A robotic X-ray stand of 1,750 kg needs a plate between the building's floor and its cast base, 120 a year. The floor offers eight M20 threaded anchors, evenly spaced on a 980 mm circle round a 300 mm duct that must stay open; 50 mm cap screws go into them. On top stands the base, whose 38 mm thick foot is held by eight M24 x 65 screws at a radius of 375 mm, in pairs 9 degrees either side of the diagonals. A socket panel takes six M6 screws on a 335 mm circle, and a plastic skirt six M6 spacers at a radius of 460 mm. The skirt leaves room for a disc of 1,300 mm, and its underside lies 40 mm above the floor. An emergency stop of the arm tips the base with 28 kN m, and the plate needs a screw for an earth lead.

The plate turns the base's screw pattern into the building's, so it is a plain disc of S235, cut from 30 mm plate. At 28 kN m a base screw pulls 4 × 28 / (8 × 0.75) = 19 kN. The thickness gives each M24 screw 27 mm of thread, a little over one diameter, and these holes are tapped right through.

The diameter of 1,120 mm leaves 54 mm of steel outside the anchors' counterbores. A full M20 head on top of the plate would reach 50 mm above the floor and hit the skirt. The counterbores leave 17 mm under each head, so it ends at 37 mm, 3 mm under the skirt.

The M6 holes for panel, skirt and earth lead are blind. The centre is cut to the duct's full 300 mm. Holes are drilled and tapped in a jig, the counterbores are milled, and the plate is painted.

The part in CadQuery (millimetres):

```python
"""Floor plate."""

import math
import cadquery as cq

PITCH = {3: 0.5, 4: 0.7, 5: 0.8, 6: 1, 8: 1.25, 10: 1.5, 12: 1.75, 16: 2, 20: 2.5, 24: 3}
TAP_DRILL = {3: 2.5, 4: 3.3, 5: 4.2, 6: 5, 8: 6.8, 10: 8.5, 12: 10.2, 16: 14, 24: 21}
CLEAR = {3: 3.4, 4: 4.5, 5: 5.5, 6: 6.6, 8: 9, 10: 11, 12: 13.5, 16: 17.5, 20: 22, 24: 25}  # ISO 273
SCREW_HEAD = {3: (5.5, 2.5), 4: (7, 3), 5: (8.5, 4), 6: (10, 5), 8: (13, 6), 10: (16, 8), 12: (18, 10), 16: (24, 14), 20: (30, 17)}  # ISO 4762: head, socket
STUD = 8


def polar(radius, angles):
    return [(radius * math.cos(math.radians(a)), radius * math.sin(math.radians(a))) for a in angles]


def bolt_circle(d, count, start=None):
    start = 180 / count if start is None else start
    return polar(d / 2, [start + 360 * k / count for k in range(count)])


def both(size):
    return -size, size


def threaded(body, spots, m, bite):
    """The tapped holes of bolted joints, drilled three pitches deeper."""
    depth = bite + 2 * PITCH[m]
    return (
        body.faces(">Z")
        .workplane(origin=(0, 0, PLATE_T))
        .pushPoints(spots)
        .cboreHole(TAP_DRILL[m], m, depth, depth + 3 * PITCH[m])
    )


PLATE_D = 1120
PLATE_T = 30
DUCT_D = 300
FOOT_T = 38
ANCHOR_BOLTS = bolt_circle(980, 8)  # the building's M20 cap screws; their heads stay 3 under the plinth
PANEL_T = 3
BASE_BOLTS = polar(375, [45 + 90 * k + side for k in range(4) for side in both(9)])
PANEL_BOLTS = bolt_circle(335, 6)
PLINTH_SCREWS = bolt_circle(920, 6)
PLATE_EARTH = [(14, -255)]

plate = (
    cq.Workplane("XY")
    .circle(PLATE_D / 2)
    .circle(DUCT_D / 2)
    .extrude(PLATE_T)
    .faces(">Z")
    .workplane(origin=(0, 0, PLATE_T))
    .pushPoints(ANCHOR_BOLTS)
    .cboreHole(CLEAR[20], SCREW_HEAD[20][0] + 2, PLATE_T - 17)
)
plate = threaded(plate, BASE_BOLTS, 24, 65 - FOOT_T)
plate = threaded(plate, PANEL_BOLTS, 6, 12 - PANEL_T)
plate = threaded(plate, PLATE_EARTH, 6, 10 - 1)
plate = threaded(plate, PLINTH_SCREWS, 6, STUD)

result = plate
```
